For the battery hatch in a 2 mm steel shell we need what the cover rests on and screws to. Datum: middle of the hatch on the shell's inner face, x to the rear, z up. The shell's opening is 241.5 x 231.5. The cover is 240 x 230, also 2 mm thick, and must sit flush. It has M3 countersunk screws at x = ±106, z = ±101, which are undone at each battery change for years. The battery slides out through the opening and fills x = −96 to 26, z = −105 to 63. Behind the shell there is free room from x = −137 to 144 and from z = −125 to 129. The cover sees only handling loads. 200 a year.

Shell and cover are equally thick, so a flat ring behind the shell makes the cover flush by itself. It is laser-cut from 3 mm DC01 and spot-welded on.

Outside it is 268 x 246. It laps the shell by about 13 at the sides, where the welds have room, and by about 7 above and below, where the free space ends. Inside, 228 x 218 leaves a ledge of 6 under the cover's edge and passes the battery with 4 to spare at the bottom.

Six millimetres is too narrow for a screw, so each corner is filled in to x = ±99 and z = ±94, with R7 on its inner corner. That clears the battery's side by 3. Each corner has a 4.2 hole for a hardened self-clinching M3 lock nut: a thread cut in 3 mm of soft sheet would wear out, and a loose nut would drop into the vehicle.

The model, in FreeCAD:

```python
"""Hatch frame, drawn flat: x to the rear, y up (the brief's z), and z into the vehicle from the shell's inner face."""

import FreeCAD as App
import Part
from FreeCAD import Vector

THICK_SHEET = 3
HATCH_W = 240
HATCH_H = 230
HATCH_R = 5
HATCH_SCREWS = (212, 202)
HATCH_LAP, HATCH_LAP_Z, HATCH_LEDGE, HATCH_GUSSET = 14, 8, 6, 21
CLINCH_HOLE = {3: 4.2, 5: 6.4}
SIDES = (-1, 1)


def grid_of(length, width, x=0, y=0):
    return [(x + i * length / 2, y + k * width / 2) for i in SIDES for k in SIDES]


def rounded_plate(length, width, radius, x=0, y=0):
    plate = Part.makeBox(length, width, THICK_SHEET, Vector(x - length / 2, y - width / 2, 0))
    corners = [e for e in plate.Edges if e.BoundBox.ZLength > THICK_SHEET / 2]
    return plate.makeFillet(radius, corners)


def round_holes(places, diameter):
    return [Part.makeCylinder(diameter / 2, THICK_SHEET, Vector(x, y, 0)) for x, y in places]


frame = rounded_plate(HATCH_W + 2 * HATCH_LAP, HATCH_H + 2 * HATCH_LAP_Z, HATCH_R)

# The opening, less the gussets left standing in its corners
opening = rounded_plate(HATCH_W - 2 * HATCH_LEDGE, HATCH_H - 2 * HATCH_LEDGE, 2)
for x, y in grid_of(HATCH_W, HATCH_H):
    opening = opening.cut(rounded_plate(2 * HATCH_GUSSET, 2 * HATCH_GUSSET, 7, x, y))
frame = frame.cut(opening)

for hole in round_holes(grid_of(*HATCH_SCREWS), CLINCH_HOLE[3]):
    frame = frame.cut(hole)

result = frame.removeSplitter()
Part.show(result)
```
